- Joins three things in a bag former: the arm that carries the chute, the removable plate that carries the film collar, and the cabinet bracket.
- Datum: dose axis; positions are sideways and behind it.
- Arm: a 3 mm channel 44 wide, standing on top from 76 to 122 behind, welded.
- Collar plate: 6 thick, flat against the underside, ending 87 behind. Held by two M6 screws from below at 30 each side, 76 behind, and located by two 5 mm dowels at 43 each side, 76 behind. It comes off for washing; the dowels stay here.
- Bracket: under the rear, with two M8 bolts at 35 each side, 109 behind. The former must shift 5 each way fore and aft on them.
- Film guides reach 60 behind; stay clear of them.
- Load: 150 N at the outlet, 323 below the underside.
- 500 a year, washed often.

Everything is set from this underside, so it stays one plain flat face: the collar plate and the bracket both seat on it.

The plate is stainless 304, 6 thick, which gives the M6 screws a thread one diameter long and no nuts to lose at washing. It measures 100 × 71 and starts 64 behind the axis, 4 clear of the guides.

The two M8 slots are 9 wide with centres 10 apart, which gives the 5 each way. The M6 holes keep 5 from the arm's sides, so its weld has room.

The outline and slots are laser cut. The threads are tapped after the arm is welded on, because heat would distort them. The dowel holes come last, reamed through both plates once the collar is centred, and a pressed fit here keeps the pins in place when the collar comes off. The corners are rounded to 6.

The part in CadQuery (millimetres):

```python
"""Base plate. The datum of the former: welded last, square to the tube. The collar plate lies flat against it, which fixes the collar's height and tilt."""

import cadquery as cq

PLATE = 6
PLATE_WIDTH = 100
CORNER_RADIUS = 6
BASE_YS = (64, 135)
COLLAR_SCREWS = [(side * 30, 76) for side in (1, -1)]
DOWELS = [(side * 43, 76) for side in (1, -1)]  # reamed through both plates once the film gap is even
SETTING_BOLTS = [(side * 35, 109) for side in (1, -1)]
SETTING_SLOT = 9
DEPTH_TRAVEL = 10  # in the base plate
M6_SCREW = (6, 16, 10, 6, 5)
DOWEL = (5, 12)

plate = (
    cq.Workplane("XY", origin=(0, BASE_YS[0], 0))
    .box(PLATE_WIDTH, BASE_YS[1] - BASE_YS[0], PLATE, centered=(True, False, False))
    .edges("|Z")
    .fillet(CORNER_RADIUS)
    .faces(">Z")
    .workplane(origin=(0, 0, 0))
    .pushPoints(SETTING_BOLTS)
    .slot2D(DEPTH_TRAVEL + SETTING_SLOT, SETTING_SLOT, 90)
    .cutThruAll()
    .pushPoints(COLLAR_SCREWS)
    .hole(M6_SCREW[0])
    .pushPoints(DOWELS)
    .hole(DOWEL[0])
)

result = plate
```
